Design the pinion that drives a pool robot's track wheel. It sits on a gearmotor's shaft and runs in the open, under water.

Positions are along the axis from the shaft's end, outward positive.
- Shaft: 8 mm, with a flat 3 mm from its axis, from -16 to the end, and an M4 thread in the end.
- Plain acetal bush in the side frame, from -15 to -4.5, bore 16.2 mm at the inner end and 16.4 mm at the outer. It should take the tooth load off the motor.
- Wheel: internal ring gear, 58 teeth, module 2, 20°, shifted by 0.3 module, from -3 to 11, where the wheel's web begins. Centre distance is 46 mm.

The motor gives 1 N m at 158 rpm, and about 2.3 N m at its current limit. The wheel needs nearly five times the torque. Two per robot: 60,000 a year.

Twelve teeth give 58 / 12 = 4.83 and fit the 46 mm centre distance. So few teeth would be undercut at the root; that takes a shift of (17 - 12) / 17 = 0.29 module to avoid, and the ring's 0.3 suits both.

At the current limit the teeth carry 2.3 N m / 12 mm = 192 N. Over 11 mm of shared width, with a form factor of about 0.3, that is 29 MPa in bending. Glass-filled PBT bears it. It also barely swells in water, which matters because the journal has only about 0.3 mm of play in the bush.

Teeth and journal are one injection moulding, parted between them, with 0.6° of taper each way. The journal is 16.1 mm at the teeth and 11 mm long. The bore has a flat to drive it and stops at a 2.5 mm web, through which an M4 screw holds the pinion on the shaft. A recess in the outer face, ring-shaped at its floor, keeps the walls under the teeth even.

The part in build123d (millimetres):

```python
"""Drive pinion. Its hub runs in a bush of the side frame, which takes the tooth load off the gearmotor's shaft.
z runs outward along the axis from the middle of the robot; the shaft's end lies at z = 159."""

import math
from build123d import *

WALL = 3
DRAFT, FINE = 1, 0.6  # degrees; FINE on ribs, bosses, bores and teeth
MODULE = 2
PINION_TEETH = 12
SHIFT = 0.3
BACKLASH = 0.2
FRAME_X = 150
GEAR_X = 155
PINION_X = 167.2
WEB_X = 170
JOURNAL = 16
BUSH_L = 9
DRIVE_SHAFT_X = 159


def slope(degrees):
    return math.tan(math.radians(degrees))


def polar(r, degrees):
    return r * math.cos(math.radians(degrees)), r * math.sin(math.radians(degrees))


def oblong(x0, x1, y0, y1, r=0):
    return [(x0, y0, r), (x1, y0, r), (x1, y1, r), (x0, y1, r)]


def grown(corners, by):
    """The corners (x, y, radius) of an outline whose sides move outward."""
    spots = [Vector(c[0], c[1]) for c in corners]
    hand = math.copysign(1, sum(a.cross(b).Z for a, b in zip(spots, spots[1:] + spots[:1])))
    out = []
    for k, corner in enumerate(corners):
        a, b = (spots[k] - spots[k - 1]).normalized(), (spots[(k + 1) % len(spots)] - spots[k]).normalized()
        spot = spots[k] + Vector(a.Y + b.Y, -a.X - b.X) * (hand * by / (1 + a.dot(b)))
        radius = corner[2] if len(corner) > 2 else 0
        out.append((spot.X, spot.Y, radius and max(radius + by * math.copysign(1, a.cross(b).Z * hand), 0.3)))
    return out


def contour(corners, z=0, grow=0):
    """A closed wire of lines and corner arcs."""
    corners = grown(corners, grow)
    spots, bends = [Vector(x, y, z) for x, y, _ in corners], []
    for k, (spot, (_, _, r)) in enumerate(zip(spots, corners)):
        a, b = (spots[k - 1] - spot).normalized(), (spots[(k + 1) % len(spots)] - spot).normalized()
        half = math.radians(a.get_angle(b)) / 2
        reach = r / math.tan(half)
        bends.append((spot + a * reach, spot + (a + b).normalized() * (r / math.sin(half) - r), spot + b * reach) if r else (spot,))
    edges = []
    for bend, after in zip(bends, bends[1:] + bends[:1]):
        edges += [Edge.make_three_point_arc(*bend)] if len(bend) > 1 else []
        edges.append(Edge.make_line(bend[-1], after[0]))
    return Wire(edges)


def prism(corners, z0, z1, draft=DRAFT, grow=0, on=Plane.XY):
    """The outline, extruded from z0 to z1 of a plane and narrowing on its way."""
    if not draft:
        return on * Solid.extrude(Face(contour(corners, z0, grow)), (0, 0, z1 - z0))
    return on * Solid.make_loft([contour(corners, z0, grow), contour(corners, z1, grow - abs(z1 - z0) * slope(draft))], True)


def peg(at, z0, z1, d, draft=FINE, on=Plane.XY):
    """A round boss or core pin, d across at z0 and narrowing toward z1."""
    start, length = Plane((*at, z0), z_dir=(0, 0, z1 - z0)), abs(z1 - z0)
    return on * (Solid.make_cone(d / 2, d / 2 - length * slope(draft), length, start) if draft else Solid.make_cylinder(d / 2, length, start))


def hole(at, z0, z1, d, on=Plane.XY):
    return peg(at, z0, z1, d, 0, on)


def gear_wire(teeth, z, root, tip, thicker):
    """Involute teeth of 20 degrees, the first on +x."""
    pitch_r, pressure = MODULE * teeth / 2, math.radians(20)
    base = pitch_r * math.cos(pressure)
    involute = lambda a: math.tan(a) - a
    width = MODULE * (math.pi / 2 + 2 * SHIFT * math.tan(pressure)) + thicker
    half = lambda r: math.degrees(width / (2 * pitch_r) + involute(pressure) - involute(math.acos(min(base / r, 1))))
    radii = [root, (root + tip) / 2, tip] if root > base else [root, base, pitch_r + 0.3, (pitch_r + tip) / 2 + 0.2, tip]
    curve = (lambda p: Edge.make_three_point_arc(*p)) if root > base else Edge.make_spline
    edges = []
    for k in range(teeth):
        at = lambda r, a: Vector(*polar(r, 360 * k / teeth + a), z)
        up, down = [at(r, -half(r)) for r in radii], [at(r, half(r)) for r in reversed(radii)]
        edges += [curve(up), Edge.make_line(up[-1], down[0]), curve(down), Edge.make_line(down[-1], at(root, 360 / teeth - half(root)))]
    return Wire(edges)


def pinion_teeth():
    """They narrow outward."""
    r, length = MODULE * PINION_TEETH / 2, PINION_X - GEAR_X
    return Solid.make_loft([gear_wire(PINION_TEETH, GEAR_X + length * k, r - (1.25 - SHIFT) * MODULE - shrink, r + 1.2 * MODULE - shrink, -BACKLASH / 2 - 2 * shrink)
                            for k, shrink in ((0, 0), (1, length * slope(FINE)))], True)


def journal(start, end):
    return peg((0, 0), start, end, JOURNAL + 0.1 + 2 * (start - GEAR_X) * slope(FINE))


def flatted(d, flat, z0, z1, draft=0):
    """A shaft or bore with one flat, which lies that far from the axis on +x."""
    return peg((0, 0), z0, z1, d, draft) - prism(oblong(flat, d, -d, d), z0, z1, -draft)


start = FRAME_X + WALL - BUSH_L
with BuildPart() as pinion:
    add([pinion_teeth(), journal(GEAR_X, start)])
    add(peg((0, 0), GEAR_X + 2.5, WEB_X, 15.3, -FINE) - peg((0, 0), GEAR_X + 2.5, DRIVE_SHAFT_X + 2.5, 11.4), mode=Mode.SUBTRACT)
    add([flatted(8.05, 3.03, DRIVE_SHAFT_X, start, -FINE), hole((0, 0), DRIVE_SHAFT_X, WEB_X, 4.3)], mode=Mode.SUBTRACT)

result = pinion.part
```
